Four M12 screws hold the bearing blocks of a tractor's implement lift against the outside of its 8 mm steel rear plate, and each needs a thread there. The screws stand at right angles to the plate, end 16 mm below its outer face and each pull up to about 10 kN. Behind the lower two is a chain case splashed with oil, which must never find a way out along a thread, even with the screw removed; 400 of these parts are needed a year.

An 8 mm plate gives an M12 screw too little thread, and a through hole would let oil out. So I use a blind boss: a slug sawn from 24 mm S355 bar, drilled and tapped from one end. It stands in a hole in the plate with its mouth flush outside, and is welded all round from behind.

The thread is 19 mm deep, so a screw that enters 16 mm can't bottom. Those 16 mm compare with 10.8 in a standard M12 nut. The tap drill's point ends 24.9 mm down; with a length of 27 mm, 2.1 mm of solid floor keeps the oil in. The wall round the thread is 6 mm thick, enough to weld against. The upper two use the same piece.

The part in CadQuery (millimetres):

```python
"""Boss M12."""

import cadquery as cq

PITCH = {3: 0.5, 4: 0.7, 5: 0.8, 6: 1, 8: 1.25, 10: 1.5, 12: 1.75, 14: 2, 16: 2, 20: 2.5}
BOSS = {8: (16, 22, 14.5), 12: (24, 27, 19)}  # blind, so that no thread leads into the oil: diameter, length, thread depth


def tap_bore(thread, tapped):
    """The tap drill of a blind thread, and the depth of its point."""
    drill = round(thread - PITCH[thread] + 0.01, 1)
    return drill, round(tapped + 1.6 * PITCH[thread] + 0.3 * drill, 1)


def blind_thread(thread, tapped):
    drill, point = tap_bore(thread, tapped)
    bore = (
        cq.Workplane("XZ")
        .polyline([(0, 0), (drill / 2, 0), (drill / 2, 0.3 * drill - point), (0, -point)])
        .close()
        .revolve(360, (0, 0, 0), (0, 1, 0))
    )
    return bore.union(cq.Workplane("XY").circle(thread / 2).extrude(-tapped))


thread = 12

d, length, tapped = BOSS[thread]
boss = cq.Workplane("XY").circle(d / 2).extrude(-length).cut(blind_thread(thread, tapped))

result = boss
```
